- Design the holder that hangs under a toy quadcopter's frame and carries its battery, plus an optional 12 g camera.
- Datum: ground level under the aircraft's centre, x toward the tail.
- Battery: soft pouch, 45 x 25 x 8.5 mm, 14 g, its middle at x -2. It may swell 0.6 mm in height. It goes in from the tail and comes out by hand, without tools, and must stay put in flight.
- Above the battery, the frame has a ring whose underside is at z 17.2.
- Frame: four bosses face down at z 24.8, at x ±11, y ±16.7, for 1.7 mm screws.
- Camera: two 1.7 mm screws from below at x 0, y ±8.6. They must never reach the pouch. The camera brings its own skids.
- Keep everything at least 2 mm off the ground.
- Quantity: 100,000 a year.

The battery has to click in and come out with one finger, so the floor itself becomes the spring. ABS suits a moulded catch that bends about 1%.

Two slots free a tongue 11 mm wide and 1.6 mm thick, with its barb 23.5 mm from the root. Pressing its 2.2 mm barb clear takes 3 × 1,800 × 3.75 × 2.2 / 23.5³ = 3.4 N. A bar under the tongue stops the barb at about 2.5 mm, before a thumb can overbend it; a slide in the mould parts the two.

The bay is 46 x 26 mm, and 9.1 mm high under the ring, which leaves the swelling its room. Its mouth flares up to 1.4 mm a side. Two runners under the floor carry the front stop and the bar, and end 3.3 mm off the ground.

Each side is a low rail with two hangers up to the ears, to save mass. The camera's bosses are blind, with 1 mm left under the pouch. That alone won't stop a screw that is too long: the holes are 3.8 mm deep, so the camera's screws must reach no more than 3.5 mm into them. The camera's designer is asked for feet 6.5 mm thick and 1.7 x 10 screws, the same as the frame's: 10 − 6.5 = 3.5 mm. No screw on the aircraft is longer, so a mix-up can't reach the pouch; a longer one from elsewhere still could.

The part in CadQuery (millimetres):

```python
"""Battery tray. Its origin is on the underside of its floor, 6.5 mm above the ground, below the middle of the frame."""

import math
import cadquery as cq

DRAFT = 1
FRAME_SCREW = (1.7, 10)  # holds the tray and draws a boom's clamp shut
BOARD_SCREW = (1.7, 6)
PILOT = {1.4: 1.1, 1.7: 1.3}
CLEARANCE = {1.4: 1.6, 1.7: 2}
WALL = 1
TRAY_BOSS_Y = 16.7
CELL = (45, 25, 8.5)  # the pouch is 43 long, and its protection board adds 2
CELL_X = -2
CELL_PLAY = 0.5
TRAY_Z = 6.5
CRADLE_L, CRADLE_R = 27, 4
RAIL_H, HANGER_W = 3, 5
FLARE = (2.5, 1.5, 7)  # length, spread and height of the bay's mouth
TRAY_TOP_Z, TRAY_WALL, TRAY_FLOOR = 24.8, 1.4, 1.6
TRAY_EAR_D = 4.2
TONGUE_X, TONGUE_W, TONGUE_SLOT = -2.5, 11, 1.2  # the sprung catch: 3.4 N frees the battery
BARB_H, BARB_L = 2.2, 6
BUFFER_X, BUFFER_GAP = (13.5, 16.5), 1.8  # a bar that stops the catch after 2.5 mm, at 1% strain
STOP_H = 5
RUNNER_W = 1.3  # two ribs under the floor carry the stop and the bar
CAMERA_BOSS_D, CAMERA_BOSS_Y = 3.6, 8.6  # for the optional camera's two 1.7 mm screws, which reach 3.5 mm in through its 6.5 mm feet
RUNNER_H = BUFFER_GAP + TRAY_WALL
RUNNER_Y = TONGUE_W / 2 + TONGUE_SLOT + RUNNER_W / 2
STOP_W = 2 * RUNNER_Y + RUNNER_W
TRAY_BOSS_AT = ((CRADLE_L - HANGER_W) / 2, TRAY_BOSS_Y)


def slope(degrees):
    return math.tan(math.radians(degrees))


def tray_channel(inset):
    """The room within the tray's sides, to their outer faces or, at an inset of one wall, their inner ones; it widens upward and at the tail."""
    half, high, knee = CELL[1] / 2 + CELL_PLAY + TRAY_WALL - inset, TRAY_TOP_Z - TRAY_Z, CRADLE_L / 2 + 0.1

    def outline(z):
        y = half + z * slope(DRAFT)
        side = [(-CELL[0], y), (knee, y), (knee + FLARE[0], y + FLARE[1]), (CELL[0], y + FLARE[1])]
        return [(x, -y) for x, y in side] + side[::-1]

    return (
        cq.Workplane("XY")
        .polyline(outline(0)).close()
        .workplane(offset=high)
        .polyline(outline(high)).close()
        .loft(ruled=True)
    )


def trapezoid_bar(x, length, bottom, top, draft):
    """A bar across the tray, which narrows upward by its draft."""
    low, upper = length / 2, length / 2 - (top - bottom) * slope(draft)
    return (
        cq.Workplane("XZ")
        .polyline([(x - low, bottom), (x + low, bottom), (x + upper, top), (x - upper, top)])
        .close()
        .extrude(CELL[1], both=True)
    )


high, window, floor_x = TRAY_TOP_Z - TRAY_Z, CRADLE_L / 2 - HANGER_W, CRADLE_L / 2 - CRADLE_R
front, stop = (CELL_X + end * (CELL[0] / 2 + CELL_PLAY) for end in (-1, 1))

# the cradle, with its round lower corners
cradle = trapezoid_bar(0, CRADLE_L, 0, high, DRAFT).edges("|Y and <Z").fillet(CRADLE_R)
# lips that flare the bay's mouth
lips = trapezoid_bar(CRADLE_L / 2, 2 * FLARE[0], CRADLE_R, CRADLE_R + FLARE[2], 3 * DRAFT)
# leaves a rail and two hangers a side
opening = trapezoid_bar(0, 2 * window, RAIL_H, high, -DRAFT).edges("|Y and <Z").fillet(CRADLE_R - WALL)
tray = cradle.union(lips).cut(opening).intersect(tray_channel(0)).cut(tray_channel(TRAY_WALL))

# the floor, with an arm for the stop and, between two slots, the sprung catch
floor = cq.Workplane("XY")
for start, end, wide in (
    (-floor_x, floor_x, CELL[1] + 2 * CELL_PLAY + TRAY_WALL),
    (front - TRAY_FLOOR, BUFFER_X[1], STOP_W),
    (0, stop + BARB_L, TONGUE_W),
):
    floor = floor.union(
        cq.Workplane("XY").center((start + end) / 2, 0).rect(end - start, wide).extrude(TRAY_FLOOR)
    )
floor = (
    floor.edges("|Z")
    .edges(cq.selectors.BoxSelector((-CRADLE_L / 2, -CELL[1] / 2, -1), (CRADLE_L / 2, CELL[1] / 2, TRAY_FLOOR + 1)))
    .fillet(2)
)
slots = (
    cq.Workplane("XY")
    .center(TONGUE_X + CELL[0] / 2, 0)
    .rarray(1, TONGUE_W + TONGUE_SLOT, 1, 2)
    .slot2D(CELL[0], TONGUE_SLOT)
    .extrude(TRAY_FLOOR)
)
tray = tray.union(floor.cut(slots))

# two runners under the floor
runner_side = (
    cq.Workplane("XZ")
    .polyline([(front + 1, 0), (-CRADLE_L / 2, -RUNNER_H), (stop, -RUNNER_H), (stop, 0)])
    .close()
    .extrude(STOP_W, both=True)
)
runners = (
    cq.Workplane("XY")
    .center((front + BUFFER_X[1]) / 2, 0)
    .rarray(1, 2 * RUNNER_Y, 1, 2)
    .rect(BUFFER_X[1] - front, RUNNER_W)
    .extrude(RUNNER_H, taper=DRAFT)
    .rotate((0, 0, 0), (1, 0, 0), 180)
    .intersect(runner_side)
)
tray = tray.union(runners)

# the bar under the catch
bar = (
    cq.Workplane("XY")
    .box(BUFFER_X[1] - BUFFER_X[0] - 0.2, 2 * RUNNER_Y, TRAY_WALL, centered=(False, True, False))
    .translate((BUFFER_X[0], 0, -RUNNER_H))
)
tray = tray.union(bar)

# blind bosses, which leave 1 mm of floor between a screw of the right length and the battery
for y in (CAMERA_BOSS_Y, -CAMERA_BOSS_Y):
    boss = cq.Solid.makeCone(
        CAMERA_BOSS_D / 2 - RUNNER_H * slope(DRAFT), CAMERA_BOSS_D / 2, RUNNER_H, cq.Vector(0, y, -RUNNER_H)
    )
    pilot = (
        cq.Workplane("XY", origin=(0, y, -RUNNER_H))
        .circle(PILOT[BOARD_SCREW[0]] / 2)
        .extrude(RUNNER_H + TRAY_FLOOR - WALL)
    )
    tray = tray.union(cq.Workplane(obj=boss)).cut(pilot)

# the stop before the battery
tray = tray.union(
    cq.Workplane("XY", origin=(front - TRAY_FLOOR / 2, 0, TRAY_FLOOR))
    .rect(TRAY_FLOOR, STOP_W)
    .extrude(STOP_H, taper=DRAFT)
)

# the barb behind it
barb = (
    cq.Workplane("XZ")
    .polyline([
        (stop, TRAY_FLOOR),
        (stop + BARB_L, TRAY_FLOOR),
        (stop + 1, TRAY_FLOOR + BARB_H),
        (stop + 0.05, TRAY_FLOOR + BARB_H),
    ])
    .close()
    .extrude(TONGUE_W / 2, both=True)
)
tray = tray.union(barb)

# ears
x, y = TRAY_BOSS_AT
inner = CELL[1] / 2 + CELL_PLAY + TRAY_WALL / 2
ears = (
    cq.Workplane("XY", origin=(0, 0, high - TRAY_WALL))
    .moveTo(x - TRAY_EAR_D / 2, inner)
    .lineTo(x + TRAY_EAR_D / 2, inner)
    .lineTo(x + TRAY_EAR_D / 2, y)
    .threePointArc((x, y + TRAY_EAR_D / 2), (x - TRAY_EAR_D / 2, y))
    .close()
    .moveTo(x, y)
    .circle(CLEARANCE[FRAME_SCREW[0]] / 2)
    .extrude(TRAY_WALL)
    .mirror("YZ", union=True)
    .mirror("XZ", union=True)
)
tray = tray.union(ears)

result = tray
```
